- Carries two upright 200 W motors in a robot's forearm, one for lift and one for roll. Each belt is tightened by itself.
- Datum: elbow axis, forearm along −x, z = 0 on four bosses with M5 threads at (−128, ±57) and (−47, ±57).
- Motor axes: (−88.2, 31), belt towards (−250, 0); (−88.8, −31), belt towards (−181.2, 0). Each shifts by ±2 along its belt.
- Motors: 60 square, pilot Ø50 × 3, four M4 points on Ø70 at 45°. Three carry brake posts. The fourth, at −135° and +135° respectively, takes a low-head bolt with a 4 mm square neck, since a belt runs beneath.
- A post with an M5 stud for the harness clip stands at (−30, 18).
- Belt loads: 120 and 160 N.
- Hood walls at y = ±69; a cable sleeve of radius 14 on the elbow axis.
- Yearly need: 1,500.

The two belts run in different directions, so the plate stays fixed and each motor slides on it. One plate for both needs only four screws.

Each pilot sits in a slot 50.2 wide that points along its belt. The slot guides the motor while it is drawn back by up to 2 mm either way. The screw slots are 4.5 wide and parallel to it. Those for the square-neck bolts are 2 mm longer, to give the neck its room, and their flanks keep the bolt from turning where no key can reach.

About 11 mm of metal remain between the pilot slots. I use 4 mm S235, which is thicker than the 3 mm pilots and takes the M5 thread of the clip's post. It is laser-cut, tapped and zinc plated. The main part is 95 × 128 mm. A tab 52 wide runs on to x = −22 for the post and stops 8 mm short of the sleeve.

The model, in CadQuery:

```python
"""Hand motor plate."""

import math
import cadquery as cq

ARM2_L = 250
CLEAR = {3: 3.4, 4: 4.5, 5: 5.5, 6: 6.6, 8: 9.0}  # ISO 273 medium
TENSION = 2  # a motor or idler slides this far each way to tighten its belt


def ring(diameter, count, start=0):
    """Points evenly spaced on a circle."""
    return [polar(diameter / 2, start + 360 * k / count) for k in range(count)]


def polar(radius, angle):
    return radius * math.cos(math.radians(angle)), radius * math.sin(math.radians(angle))


def pairs(*points):
    """Each point and its twin across the centre line."""
    return [(x, side * y) for x, y in points for side in (1, -1)]


def about(centre, points):
    return [(centre[0] + x, centre[1] + y) for x, y in points]


GT3 = dict(pitch=3, land=0.381, back=0.89, deep=1.17, bottom_r=0.85, tip_r=0.26)
GT5 = dict(pitch=5, land=0.572, back=1.31, deep=1.97, bottom_r=1.44, tip_r=0.48)


def pitch_radius(form, teeth):
    return teeth * form["pitch"] / (2 * math.pi)


def belt_drive(form, width, teeth, driven, driver):
    """A belt of so many teeth round two pulleys, with the distance between their axes."""
    r1, r2, span = pitch_radius(form, driven), pitch_radius(form, driver), teeth * form["pitch"] / 2
    for _ in range(30):
        lean = math.asin((r1 - r2) / span)
        span = (teeth * form["pitch"] - r1 * (math.pi + 2 * lean) - r2 * (math.pi - 2 * lean)) / (2 * math.cos(lean))
    return dict(form=form, width=width, teeth=teeth, driven=driven, driver=driver, r1=r1, r2=r2, span=span, lean=lean)


J3_BELT = belt_drive(GT3, 9, 150, 50, 30)  # 120 N at the peak of J3, of 180 N
J4_BELT = belt_drive(GT3, 9, 120, 85, 18)  # 117 N at the peak of J4 and 160 N under its brake at the strongest, of 180 N
SPLINE_BELT = belt_drive(GT5, 20, 55, 38, 15)  # 397 N and 540 N likewise, of 560 N
HAND_MOTOR = dict(frame=60, body=55, pilot=50, circle=70, screw=4, shaft=8, reach=46, key=3, core=30, cap=54)
BOLT_NECK = (4, 2.5)
CLIP_SCREW = 18
ARM2_CLIP_X = -30
SHAFT_AT = (-ARM2_L, 0)
IDLER_AT = (-ARM2_L + SPLINE_BELT["span"], 0)
HAND_Y = 31  # the J3 and J4 motors stand side by side
J3_MOTOR_AT = (-ARM2_L + math.sqrt(J3_BELT["span"] ** 2 - HAND_Y**2), HAND_Y)
J4_MOTOR_AT = (IDLER_AT[0] + math.sqrt(J4_BELT["span"] ** 2 - HAND_Y**2), -HAND_Y)
DECK_BOSSES = pairs((-128, 57), (-47, 57))
DECK_T = 4
DECK_X = (-135, -40)
DECK_HALF = 64
DECK_TAB = (-22, 26)


def mirrored(points):
    """Half an outline, closed by its twin across the centre line."""
    return [(x, -y) for x, y in points] + points[::-1]


def heading_to(a, b):
    return math.degrees(math.atan2(b[1] - a[1], b[0] - a[0]))


def slots(body, at, width, heading, longer=0):
    """Slots through the plate that let a belt be tightened along the heading."""
    return body.pushPoints(at).slot2D(2 * TENSION + longer + width, width, heading).cutBlind(DECK_T)


J3_HEADING, J4_HEADING = heading_to(SHAFT_AT, J3_MOTOR_AT), heading_to(IDLER_AT, J4_MOTOR_AT)
HAND_BOLTS = (-135, 135)  # the belts pass under their heads

(front, back), (tab, tab_half) = DECK_X, DECK_TAB
plate = (
    cq.Workplane("XY")
    .polyline(mirrored([(front, DECK_HALF), (back, DECK_HALF), (back, tab_half), (tab, tab_half)]))
    .close()
    .extrude(DECK_T)
    .edges("|Z")
    .fillet(6)
)
for at, heading, turn in zip((J3_MOTOR_AT, J4_MOTOR_AT), (J3_HEADING, J4_HEADING), HAND_BOLTS):
    bolt, *screws = about(at, ring(HAND_MOTOR["circle"], 4, turn))
    plate = slots(plate, [at], HAND_MOTOR["pilot"] + 0.2, heading)
    plate = slots(plate, screws, CLEAR[4], heading)
    plate = slots(plate, [bolt], CLEAR[4], heading, BOLT_NECK[0] / 2)
plate = plate.pushPoints(DECK_BOSSES).circle(CLEAR[5] / 2).cutBlind(DECK_T)
plate = plate.pushPoints([(ARM2_CLIP_X, CLIP_SCREW)]).circle(5 / 2).cutBlind(DECK_T)

result = plate
```
